A bought gripper has to go on a robot's standard tool flange, but their screw patterns differ. Positions are in mm from the tool axis.
- Flange (ISO 9409-1-50-4-M6): 63 mm across, four M6 threads, 8 mm deep, on a 50 mm circle from 0°. Its centring recess is 31.5 mm wide and 6 mm deep, and a 6.02 mm pin hole lies on the same circle at −45°.
- Gripper: a 63 mm foot, 4 mm thick, with a centring boss 31.47 mm wide and 3 mm long. Its 4.5 mm holes are at (±18, 20) and (±9.5, −25).
- The gripper must come off without disturbing the flange, and go back at the same angle.
- Load: up to 36 N m of bending or twist at the flange.
- Every millimetre of length adds to the wrist's load.
- 100 a year, used indoors.

Two patterns on one 63 mm disc call for sunk screws on one side and threads on the other. I turn it from 6061-T6 and drill it from one face.

The M6 heads set the thickness. They need wells 6.5 mm deep to lie under the gripper's foot, and 4.5 mm stays beneath them, which makes 11 mm. M6 × 12 screws then reach 7.5 mm into the flange. At 36 N m each pulls about 4 × 36 / (4 × 0.05) = 0.7 kN.

The wells are 10.5 mm wide. The closest gripper thread is 9.5 mm from a well's centre, which leaves 2.2 mm of metal. The M4 holes are tapped right through.

A 31.47 mm pilot, 3 mm long, enters the flange, and a 31.5 mm recess takes the gripper's boss. The middle is bored out to 25 mm to save weight. A 5.98 mm hole holds a pressed dowel, so the adapter fits the flange at one angle only.

The same dowel brings the gripper back at its angle. The M4 screws alone, with 0.25 mm of play 27 mm from the axis, would let it sit 0.5° off either way. So the dowel's hole goes right through, and the dowel is a 6 × 20 that stands 6 mm into the flange and 3 mm out of the gripper's side. Of the gripper's maker I ask a flat-bottomed 6.02 mm hole for it in the foot, 3.5 mm deep, on the 50 mm circle at −45°; without that hole the foot can't seat. The dowel's 0.01 mm of play and the boss's 0.015 mm, 25 mm from the axis, then leave 0.06° either way.

The part in FreeCAD (millimetres):

```python
"""Gripper adapter."""

import math
import FreeCAD as App
import Part
from FreeCAD import Vector

EDGE = 0.4  # lead-in chamfer
SEAT, PILOT = 0.02, 0.03  # taken off the dowel's size for its press fit, and off the recess's for the f7 pilot
CLEAR = {2: 2.4, 2.5: 2.9, 3: 3.4, 4: 4.5, 5: 5.5, 6: 6.6, 8: 9}  # ISO 273
TOOL_D = 63
TOOL_CIRCLE = 50
TOOL_RECESS = 31.5
TOOL_DOWEL = 6
TOOL_DOWEL_ANGLE = -45
ADAPTER_T, ADAPTER_GRIP, ADAPTER_PILOT = 11, 4.5, 3
GRIPPER_SCREWS = [(side * x, y) for x, y in ((18, 20), (9.5, -25)) for side in (1, -1)]


def at_angles(circle, *angles):
    return [(circle / 2 * math.cos(math.radians(a)), circle / 2 * math.sin(math.radians(a))) for a in angles]


def around(circle, count, start=0):
    return at_angles(circle, *(start + 360 * k / count for k in range(count)))


def cut_holes(shape, d, depth, z, spots):
    """Cut a pattern of like holes, down from their mouths at z."""
    for x, y in spots:
        shape = shape.cut(Part.makeCylinder(d / 2, depth, Vector(x, y, z - depth)))
    return shape


def half_section(outside, inside):
    """The face of a turned piece, from two rows of corners (diameter, z, chamfer), both with z rising."""
    corners = [*outside, *reversed(inside)]
    points = [Vector(c[0] / 2, 0, c[1]) for c in corners]
    outline = []
    for i, corner in enumerate(corners):
        p = points[i]
        if len(corner) == 3:
            for q in (points[i - 1], points[(i + 1) % len(points)]):
                outline.append(p + (q - p).normalize() * corner[2])
        else:
            outline.append(p)
    return Part.Face(Part.makePolygon(outline + [outline[0]]))


def gripper_adapter_section():
    pilot = TOOL_RECESS - PILOT
    return half_section([(pilot, -ADAPTER_PILOT, EDGE), (pilot, 0), (TOOL_D, 0, EDGE), (TOOL_D, ADAPTER_T, EDGE)],
                        [(25, -ADAPTER_PILOT, EDGE), (25, 2), (TOOL_RECESS, 2), (TOOL_RECESS, ADAPTER_T, EDGE)])


def gripper_adapter_holes():
    spots = around(TOOL_CIRCLE, 4)
    return [(CLEAR[6], ADAPTER_T, ADAPTER_T, spots),  # tool screws
            (10.5, ADAPTER_T - ADAPTER_GRIP, ADAPTER_T, spots),  # tool screw heads
            (4, ADAPTER_T, ADAPTER_T, GRIPPER_SCREWS),  # gripper screws
            (TOOL_DOWEL - SEAT, ADAPTER_T, ADAPTER_T, at_angles(TOOL_CIRCLE, TOOL_DOWEL_ANGLE))]  # its 6 x 20 dowel stands out 6 into the flange, 3 into the gripper


adapter = gripper_adapter_section().revolve(Vector(0, 0, 0), Vector(0, 0, 1), 360)
for holes in gripper_adapter_holes():
    adapter = cut_holes(adapter, *holes)

result = adapter
Part.show(result)
```
